Circuit boards in a small quadcopter stand on M2 screws, in two stacks on a 20 mm square. This part fills the lowest 3 mm of both stacks and lies under the top board in one.

- Gap: 3 mm.
- At the bottom it stands on a metal plate with 2.2 mm holes. It must hold the screw upright there by itself, before any board is fitted.
- At the top it presses on a rubber ring, 2 mm bore and 5 mm outside, and must stay where it is set so that the ring's squeeze doesn't change.
- Boards have copper near their holes, so the part may not conduct.
- Motor leads pass close beside it.
- Loads are only the boards' few grams, with vibration and crash jolts.
- Quantity: 24,000 a year.

One piece can be both spacer and nut if its bore is threaded. At the bottom it then clamps the screw to the plate, and at the top it stays at the height where it was turned to. Three millimetres give 7.5 turns of M2, enough for boards of a few grams.

Moulded PA6 insulates, grips a screw well against vibration and suits 24,000 a year. The thread is tapped afterwards, which keeps the mould to a plain pin with no unscrewing core.

The outside is 5 mm, the same as the rubber ring, so the face covers the ring without reaching further toward the leads. A draft of 0.6 degrees lets it leave the mould and takes only 0.06 mm off the diameter at the far end. That end has a 0.15 mm chamfer.

The model, in build123d:

```python
"""Short spacer."""

import math
from build123d import *

M2 = 2
LEAD_IN = 0.15
SPACER_D = 5
SHORT_SPACER = 3
SPACER_DRAFT = 0.6
SOFT_DRAFT = 1
UP = (Align.CENTER, Align.CENTER, Align.MIN)


def draft(height, angle=SOFT_DRAFT):
    return height * math.tan(math.radians(angle))


length = SHORT_SPACER
bore = M2

with BuildPart() as sleeve:
    Cone(SPACER_D / 2, SPACER_D / 2 - draft(length, SPACER_DRAFT), length, align=UP)
    chamfer(sleeve.edges().group_by(Axis.Z)[-1], LEAD_IN)
    Hole(bore / 2)

result = sleeve.part
```
